Keeps feet and hands away from the blades on the right side of a robotic lawn mower. We need 30,000 a year.

Datum: x forward of the rear axle, y to the right of the middle, z above ground, in mm.
- It hangs from the chassis deck, whose underside is at z 89, with mounting points for thread-forming screws 3.9 at x 140, 190 and 240, y 138.
- The blades sweep radius 80 about x 154, y 0, at heights from z 20 to 55.
- Behind it are the drive wheel, Ø168 on the axle at z 84, and a gear housing that reaches forward to x 116.
- Caster wheels sweep out to y 112.
- Ahead of x 205 the body's skirt hangs outside it and ends at z 51; behind that the body is cut away for the wheel.
- Keep at least 30 above the ground.
- It brushes past edging and stones, and must spring back. Wet grass, sun and frost.

Edging will catch this piece, so it is moulded in PP and kept about 3 mm thick throughout, to flex instead of crack. The PP must be an impact copolymer, since plain PP turns brittle at about 0 °C, and stabilised against sunlight.

A flat shelf with three holes goes against the deck. From it a wall drops at y 147 to 151, which leaves about 68 mm between blade tips and guard. At its foot the wall turns outward into a flange that reaches y 168 at z 37. It lies behind the end of the body's skirt, where nothing else covers the wall, and keeps a foot further from the blades.

The flange ends near x 205. Ahead of x 238 the wall's edge rises to z 48, and three teeth reach down to z 37.

At the rear the guard steps back below the gear housing and ends near x 94, clear of the wheel. Both ends lean by a few millimetres, so that the mould halves shut on a slope and don't scrape.

The part in CadQuery (millimetres):

```python
"""Right guard. Here x runs backward from the rear axle, so all that lies ahead of the axle has a negative x; y and z are the brief's."""

import math
import cadquery as cq
from cadquery.selectors import NearestToPointSelector

CLEAR = 4.4
SKIRT_Z = 51
TOOTH_Z = 37
DECK_Z = 89
GUARD_SCREWS, GUARD_SHELF, GUARD_FLANGE_END = [(x, 138) for x in (-140, -190, -240)], (130, -255), -205
GUARD_SECTION = [(150.5, DECK_Z), (151.5, 45), (168, 40), (168, 37), (148.3, 42.5), (147.4, DECK_Z - 3), (GUARD_SHELF[0], DECK_Z - 3), (GUARD_SHELF[0], DECK_Z)]
GUARD_SIDE = [(-122.5, 95), (-121, 71), (-101, 55), (-93, 34), (-233, 34), (-238, 48), (-323, 48), (-320, 95)]  # both ends lean for the mould's shut-off
GUARD_TOOTH, TOOTH_ROOT = ((-321.5, 149.5), (-312, 160)), 5
GUARD_TEETH = [(-290, -273, 166.5), (-251, -244, 161)]  # front x, rear x, y


def rib(a, b, thick, tip, root, draft=0.55):
    """A drafted rib from a to b, thick at the height root."""
    length = math.dist(a, b)
    inset = (root - tip) * math.tan(math.radians(draft))
    middle = ((a[0] + b[0]) / 2, (a[1] + b[1]) / 2, root)
    return (
        cq.Workplane(cq.Plane(middle, (b[0] - a[0], b[1] - a[1], 0), (0, 0, -1)))
        .rect(length, thick)
        .workplane(offset=root - tip)
        .rect(length - 2 * inset, thick - 2 * inset)
        .loft(ruled=True)
    )


section = (
    cq.Workplane("YZ", origin=(-330, 0, 0))
    .polyline(GUARD_SECTION).close()
    .extrude(240)
    .edges(NearestToPointSelector((-210, 151.5, 45))).fillet(3)
)
side = (
    cq.Workplane("XZ", origin=(0, 120, 0))
    .polyline(GUARD_SIDE).close()
    .extrude(-60)
    .edges(NearestToPointSelector((-121, 150, 71))).fillet(8)
    .edges(NearestToPointSelector((-101, 150, 55))).fillet(14)
    .edges(NearestToPointSelector((-238, 150, 48))).fillet(2)
)
guard = section.intersect(side)

guard = guard.cut(
    cq.Workplane("XY", origin=(0, 0, 30))
    .polyline([(GUARD_FLANGE_END + 6, 172), (GUARD_FLANGE_END - 8, 151.8), (-340, 151.8), (-340, 172)]).close()
    .extrude(17.5)
)
guard = guard.cut(
    cq.Workplane("XY", origin=(0, 0, DECK_Z - 4))
    .polyline([(GUARD_SHELF[1], 125), (GUARD_SHELF[1] - 14, 147.3), (-340, 147.3), (-340, 125)]).close()
    .extrude(5)
)

guard = guard.union(rib(*GUARD_TOOTH, 3, TOOTH_Z, SKIRT_Z - 0.5))
for front, rear, y in GUARD_TEETH:
    tooth = (
        cq.Workplane("XZ", origin=(0, 140, 0))
        .polyline([
            (front - TOOTH_ROOT, SKIRT_Z), (front - TOOTH_ROOT, SKIRT_Z - 3.2), (front - 1.2, SKIRT_Z - 3.6), (front, TOOTH_Z),
            (rear, TOOTH_Z), (rear + 1.2, SKIRT_Z - 3.6), (rear + TOOTH_ROOT, SKIRT_Z - 3.2), (rear + TOOTH_ROOT, SKIRT_Z),
        ]).close()
        .extrude(-35)
        .edges("|Y").edges(">>Z[1]").fillet(4)
        .edges("|Y and <Z").fillet(2.5)
    )
    profile = (
        cq.Workplane("YZ", origin=(-330, 0, 0))
        .polyline([
            (149.5, SKIRT_Z - 0.5), (y, SKIRT_Z - 0.5), (y - 0.2, TOOTH_Z - 1),
            (y - 2.6, TOOTH_Z - 1), (y - 2.8, SKIRT_Z - 3), (149.5, SKIRT_Z - 3),
        ]).close()
        .extrude(130)
    )
    guard = guard.union(tooth.intersect(profile))

guard = guard.cut(
    cq.Workplane("XY", origin=(0, 0, DECK_Z))
    .pushPoints(GUARD_SCREWS)
    .circle(CLEAR / 2)
    .extrude(-3)
)

result = guard
```
